The ball of a joystick is hollow ABS, 35 mm across, and needs a lasting M6 thread in its underside, since players take balls off and put them back. The steel stud stands 11.5 mm above a flat shoulder 9 mm across, and its thread starts 2.5 mm up. The ball tightens against that shoulder, 16.5 mm below its centre, and is then pulled up with 100 N, pushed down with 300 N or pushed sideways at its centre with 100 N. The thread must neither turn nor pull out of the plastic. Make 60,000 a year.

ABS threads would wear with repeated removal, so the thread is cut in brass, C360, and the ball's lower half is moulded round it. The piece is 9 mm across, which matches the shoulder it seats on, and 12 mm long, so the 11.5 mm stud doesn't come through. More than 8 mm of thread engages.

A waist 3 mm wide and 7.8 mm across keys it against pulling out. The step offers π/4 x (9² - 7.8²) = 16 mm² to the plastic, so the 100 N pull gives about 6 MPa. The 300 N push bears on the waist's lower step, which is as large, and gives about 19 MPa. Both are well below the 40 MPa or so at which ABS yields. The bands above and below the waist are knurled against turning. Turning, drilling, tapping and knurling all happen in one set-up from bar.

The model, in FreeCAD:

```python
"""Ball insert. Tapped M6; the two bands are knurled, and the waist keys it in the plastic."""

import FreeCAD as App
import Part
from FreeCAD import Vector

STUD_D = 6
INSERT_D, INSERT_L, WAIST_D, WAIST_W = 9, 12, 7.8, 3

waist_base = Vector(0, 0, (INSERT_L - WAIST_W) / 2)
waist = Part.makeCylinder(INSERT_D, WAIST_W, waist_base).cut(
    Part.makeCylinder(WAIST_D / 2, WAIST_W, waist_base)
)

result = (
    Part.makeCylinder(INSERT_D / 2, INSERT_L)
    .cut(Part.makeCylinder(STUD_D / 2, INSERT_L))
    .cut(waist)
)
Part.show(result)
```
